In a flask clamp, a left-hand M6 × 1 screw pulls on a casting while its angle changes by 37 degrees, and this nut lets it swing. The nut lies across the screw in a 9 mm bore through a boss 17 mm long, countersunk at 90 degrees to 9.6 mm at the upper face, and the screw crosses it at mid-length through slots only 7 mm wide at the narrowest, whose walls it should not touch. At its other end the screw runs in a similar nut, with its head at the lower face of its own boss. The pull is 176 N in normal use. Nothing but the screw may be needed to keep the nut from falling out; 50,000 a year, in damp air and wiped with ethanol.

A round nut that turns in its bore keeps its thread in line with the screw at every angle. At 8.9 mm across it has 0.1 mm of play in the bore, and the M6 thread crosses its full thickness.

The screw has only (7 − 6) / 2 = 0.5 mm to the slot's walls, so the nut's height matters. A countersunk head, 9.6 mm across, stops it after 0.15 mm of drop. It stands 0.4 mm proud of the boss, which makes the nut 17.4 mm long. This head stops only the drop; that of the other nut, at the lower face, keeps the screw from rising. Once the screw is through, the nut is trapped.

It is turned from free-cutting steel bar and parted off in one set-up, then cross-drilled, tapped and nickel plated. The foot has a 0.3 mm chamfer, to enter the bore easily.

The part in FreeCAD (millimetres):

```python
"""Head nut."""

import FreeCAD as App
import Part
from FreeCAD import Vector

BOSS_H = 17
NUT_D = 8.9
NUT_EDGE = 0.3
NUT_HEAD_D, NUT_PROUD, NUT_LAND = 9.6, 0.4, 0.25  # the countersunk head, at the top, keeps the screw from sinking onto the slots' walls
HEAD_THREAD = 6


def turned(outline):
    """A round body from its (radius, place along the axis) outline."""
    points = [Vector(radius, 0, z) for radius, z in outline]
    profile = Part.Face(Part.makePolygon(points + points[:1]))
    return profile.revolve(Vector(0, 0, 0), Vector(0, 0, 1), 360)


thread = HEAD_THREAD

r, head, foot, top = NUT_D / 2, NUT_HEAD_D / 2, -BOSS_H / 2, BOSS_H / 2 + NUT_PROUD
nut = turned([(0, foot), (r - NUT_EDGE, foot), (r, foot + NUT_EDGE), (r, top - NUT_LAND - head + r), (head, top - NUT_LAND), (head, top), (0, top)])
hole = Part.makeCylinder(thread / 2, NUT_HEAD_D, Vector(-head, 0, 0), Vector(1, 0, 0))

result = nut.cut(hole)
Part.show(result)
```
